This standing axle carries a driven wheel and its stator between two fork legs; 200 are needed a year. From the wheel's middle, cable side positive, 6004 bearings (20 mm bore) lie at 17 to 29 mm on both sides, and an aluminium stator hub with a 24.00 mm bore and a 6 mm key lies from -13 to 3 mm. It must stay tight at 110 °C, and a DIN 471 circlip backs it at -13 mm. A wave washer, 1 mm high as fitted, lies between the axle's shoulder and the cable-side bearing, from 16 to 17 mm. A collar with a 20.05 mm bore stops at 61 mm under an M16 x 1.5 nut, which an M6 end screw locks. A torque plate, 17 mm across its flats, sits from -52 to -60 mm under another M16 nut, and a spacer fills the length between it and the far bearing. Six leads, up to 3.5 mm thick, pass under the cable-side bearing and leave beyond 49 mm. The wheel brings 24 Nm both ways, and the collar up to 1,350 N at 60 mm.

The leads decide the weakest section. A groove 10 mm wide, its floor 2.5 mm above the axis, runs from 4 to 64 mm, so they can be laid in from the side. It leaves the 20 mm journal a section modulus of about 400 mm³. The collar's 1,350 N acts 37 mm from the middle of the bearing: about 125 MPa. Quenched and tempered 42CrMo4 carries that easily.

The axle is turned from bar, 160 mm long, and its three seats are ground in one holding. The stator seat is 24.05 mm: at 110 °C the aluminium hub has grown about 0.025 mm more than the steel, and half the fit remains. A 28 mm shoulder stops the hub at 3 mm. The journals are 19.99 mm, so the bearings slide on. They reach into both mounts, and the M16 threads only clamp. Two flats, 16.96 mm apart, take the torque. The thread reliefs have a full radius to limit the notch.

CAD program (OpenSCAD, mm):

```openscad
/* Axle. */

$fn = 96;
eps = 0.01;

BREAK = 0.5;  // lead-in chamfers
KEY = 6;
KEY_PROUD = 2.5;
BEARING_BORE = 20;
BEARING_Z = 17;
JOURNAL_D = BEARING_BORE - 0.01;
AXLE_TOP = 78;
AXLE_END = 82;
THREAD_D = 16;
THREAD_RELIEF_D = 13.8;
THREAD_RELIEF_W = 3;
// the plain journals reach into both mounts, so the threads only clamp
JOURNAL_TOP = 61;
JOURNAL_END = 59.5;
AXLE_FLATS = 17;
FLATS_PLAY = 0.04;
SHOULDER_D = 28;
SEAT_D = 24;
WAVE_GAP = 1;
CARRIER_FIT = 0.05;  // the aluminium carrier goes on at 150 C, with retaining compound, and stays tight when the stator is hot
SEAT_GROOVE_D = 22.9;  // DIN 471 for 24 mm
SEAT_GROOVE_W = 1.3;
CARRIER_TOP = 3;
CARRIER_END = -13;
AXLE_KEY_L = 14;
AXLE_KEY_Z = (CARRIER_TOP + CARRIER_END) / 2;
// cable groove in the axle
WAY_W = 10;
WAY_FLOOR = 2.5;
WAY_FROM = 4;
WAY_R = 3;
// it runs out in a flat on the thread, so that bearing and collar pass over the leads
WAY_TO = JOURNAL_TOP + WAY_R;
WAY_FLAT = 4.5;
END_THREAD = 6;
END_THREAD_DEPTH = 10;
END_DRILL_DEPTH = 13;
CENTRE_DEPTH = 4;  // 60 degree centre hole in the far end
SPACER_END = 52;

// From an end of the axle to its shoulder: thread and 6004 journal.
function axle_end(end, journal, shoulder) = [
    [THREAD_D / 2 - 1, end],
    [THREAD_D / 2, end - 1],
    [THREAD_D / 2, journal],
    [JOURNAL_D / 2 - BREAK, journal],
    [JOURNAL_D / 2, journal - BREAK],
    [JOURNAL_D / 2, shoulder]
];

AXLE_SEAT_D = SEAT_D + CARRIER_FIT;
AXLE_NEAR = concat(
    axle_end(AXLE_TOP, JOURNAL_TOP, BEARING_Z - WAVE_GAP),
    [[SHOULDER_D / 2, BEARING_Z - WAVE_GAP]]
);
AXLE_FAR = concat(
    axle_end(AXLE_END, JOURNAL_END, BEARING_Z),
    [
        [AXLE_SEAT_D / 2 - BREAK, BEARING_Z],
        [AXLE_SEAT_D / 2, BEARING_Z - BREAK],
        [AXLE_SEAT_D / 2, -CARRIER_TOP],
        [SHOULDER_D / 2, -CARRIER_TOP]
    ]
);
AXLE_KEYWAY_R = SEAT_D / 2 + KEY_PROUD - KEY;
WAY_FLAT_FROM = JOURNAL_TOP + 0.1;
FLATS_FROM = WAY_R - SPACER_END;

module rounded_rectangle(width, height, r) {
    offset(r = r)
        square([width - 2 * r, height - 2 * r], center = true);
}

module slot(length, width) {
    hull()
        for (side = [-1, 1])
            translate([side * (length - width) / 2, 0])
                circle(d = width);
}

// Half section of the turned piece: (radius, height).
module section() {
    difference() {
        polygon(concat(
            [[0, AXLE_TOP]],
            AXLE_NEAR,
            [for (i = [len(AXLE_FAR) - 1 : -1 : 0]) [AXLE_FAR[i][0], -AXLE_FAR[i][1]]],
            [[0, -AXLE_END]]
        ));
        translate([SEAT_GROOVE_D / 2, CARRIER_END - SEAT_GROOVE_W])
            square([1, SEAT_GROOVE_W]);
        // full-radius thread reliefs
        for (z = [JOURNAL_TOP + THREAD_RELIEF_W / 2, -JOURNAL_END - THREAD_RELIEF_W / 2])
            translate([THREAD_RELIEF_D / 2 + THREAD_RELIEF_W, z])
                slot(2 * THREAD_RELIEF_W, THREAD_RELIEF_W);
    }
}

module axle() {
    difference() {
        rotate_extrude()
            section();

        // flats for the torque plate
        rotate([90, 0, 90])
            linear_extrude(height = 2 * THREAD_D, center = true)
                for (side = [-1, 1])
                    translate([side * (AXLE_FLATS - FLATS_PLAY + 10) / 2, FLATS_FROM - AXLE_END / 2])
                        rounded_rectangle(10, AXLE_END, WAY_R);

        translate([WAY_FLAT, -THREAD_D, WAY_FLAT_FROM])
            cube([THREAD_D, 2 * THREAD_D, AXLE_TOP]);

        // cable way under the upper bearing
        translate([WAY_FLOOR, 0, (WAY_FROM + WAY_TO) / 2])
            rotate([90, 0, 90])
                linear_extrude(height = SHOULDER_D)
                    rounded_rectangle(WAY_W, WAY_TO - WAY_FROM, WAY_R);

        // keyway
        translate([AXLE_KEYWAY_R, 0, AXLE_KEY_Z])
            rotate([90, 0, 90])
                linear_extrude(height = KEY)
                    rotate(90)
                        slot(AXLE_KEY_L, KEY);

        // end thread and its core drill
        translate([0, 0, AXLE_TOP - END_THREAD_DEPTH])
            cylinder(d = END_THREAD, h = END_THREAD_DEPTH + eps);
        translate([0, 0, AXLE_TOP - END_DRILL_DEPTH])
            cylinder(d = END_THREAD - 1, h = END_DRILL_DEPTH + eps);

        // centre hole
        translate([0, 0, -AXLE_END - eps])
            cylinder(r1 = (CENTRE_DEPTH + eps) * tan(30), r2 = 0, h = CENTRE_DEPTH + eps);
    }
}

axle();
```
